The back of a robot's wrist shows the end of a motor and some screw heads. It needs a closed, rounded cover that swings with the wrist inside the forearm's fork.

Datum: the wrist's pitch axis, x along it, z away from the hand.
- The cover sits on a flat face at z = 17, which is 44 mm wide in x and 66 mm long in y.
- M3 threads in that face are at (±9, ±22).
- The motor is 25 mm square, centred, and ends at z = 20.
- The fork's prongs stand at x = ±23.5, and its root is 55 mm from the pitch axis. The wrist swings ±90°.
- IP30, indoors. The cover comes off for access to the motor.

We build 800 robots a year, with one cover each.

What limits this cover is the swing. No point may come 55 mm from the pitch axis, so I build the back from arcs that reach 53.5 mm at most. That leaves 1.5 mm at the fork's root. At the seam it is as wide as the wrist, 1.5 mm from each prong.

It is an ABS moulding with a 2 mm wall. The flanks lean in by 1° so that it leaves the mould, and their outer edges are rounded by 3 mm.

Four screws sit in deep wells. The floor of each well rests on the wrist's face, so the screws clamp plastic against metal and do not load the shell. The wells stay about 4 mm clear of the motor.

A curved step, 5 mm high and 0.4 mm proud, marks the seam at front and rear.

The model, in CadQuery:

```python
"""Wrist cover."""

from math import atan2, cos, hypot, radians, sin, sqrt, tan
import cadquery as cq


def paired(*spots):
    return [(side * u, v) for u, v in spots for side in (1, -1)]


CLEAR = {2: 2.4, 2.5: 2.9, 3: 3.4, 4: 4.5, 5: 5.5, 6: 6.6, 8: 9}
FORE_WALL = 2
WRIST_HALF = 22
WRIST_R = 37
WRIST_SEAM = -17
WRIST_COVER_SCREWS = paired((9, -22), (9, 22))
WRIST_COVER_OUTLINE = [(27, 12, 7), (20, 42, 7), (0, 33, 20.5), (-20, 42, 7), (-27, 12, 7)]
CRESCENT_R, CRESCENT_H, CRESCENT_PROUD = 26, 5, 0.4


def spans(circles):
    """The tangents from each circle (u, v, radius) to the next, anticlockwise."""
    lines = []
    for (u0, v0, r0), (u1, v1, r1) in zip(circles, circles[1:] + circles[:1]):
        length = sqrt(hypot(u1 - u0, v1 - v0) ** 2 - (r0 - r1) ** 2)
        out = atan2(v1 - v0, u1 - u0) - atan2(length, r0 - r1)
        lines.append(((u0 + r0 * cos(out), v0 + r0 * sin(out)), (u1 + r1 * cos(out), v1 + r1 * sin(out))))
    return lines


def band(circles, inset=0):
    """The y-z outline that a band takes round circles, drawn across the wrist."""
    lines = spans([(u, v, r - inset) for u, v, r in circles])
    outline = cq.Workplane("YZ").moveTo(*lines[0][0])
    for (_, end), (onward, _) in zip(lines, lines[1:] + lines[:1]):
        outline = outline.lineTo(*end).tangentArcPoint(onward, relative=False)
    return outline.close().extrude(30, both=True)


def wells(spots, seat, top, wall=0):
    """The wells that screws sit in; with a wall, the bosses round them."""
    r = 6.6 / 2 + wall
    height = top - seat + wall
    well = cq.Solid.makeCone(r, r + height * tan(radians(1)), height, pnt=cq.Vector(0, 0, seat - wall))
    return cq.Workplane("XY").pushPoints(spots).eachpoint(lambda loc: well.moved(loc))


def wrist_cover_skin(wall=0):
    rim = -WRIST_SEAM
    return (
        cq.Workplane("XY", origin=(0, 0, rim))
        .rect(2 * (WRIST_HALF - wall), 100)
        .extrude(60 - rim, taper=1)
        .intersect(band(WRIST_COVER_OUTLINE, wall))
        .edges()
        .filter(lambda e: abs(e.Center().x) > 15 and e.Center().z > rim + 1)
        .fillet(3 - wall)
    )


def crescents():
    """The curved step that rises from the wrist cover's seam, front and rear."""
    half = sqrt(CRESCENT_R**2 - (CRESCENT_R - CRESCENT_H) ** 2)
    return (
        cq.Workplane("XZ")
        .moveTo(-half, -WRIST_SEAM)
        .threePointArc((0, CRESCENT_H - WRIST_SEAM), (half, -WRIST_SEAM))
        .close()
        .extrude(WRIST_R, both=True)
        .intersect(band(WRIST_COVER_OUTLINE, -CRESCENT_PROUD))
    )


seat = -WRIST_SEAM  # the face that the screw bosses stand on

room = wrist_cover_skin(FORE_WALL).cut(wells(WRIST_COVER_SCREWS, seat + FORE_WALL, 100, FORE_WALL))

screw_holes = (
    cq.Workplane("XY", origin=(0, 0, seat))
    .pushPoints(WRIST_COVER_SCREWS)
    .circle((CLEAR[3] + 0.4) / 2)
    .extrude(FORE_WALL)
)

result = (
    wrist_cover_skin()
    .union(crescents())
    .cut(room)
    .cut(wells(WRIST_COVER_SCREWS, seat + FORE_WALL, 100))
    .cut(screw_holes)
)
```
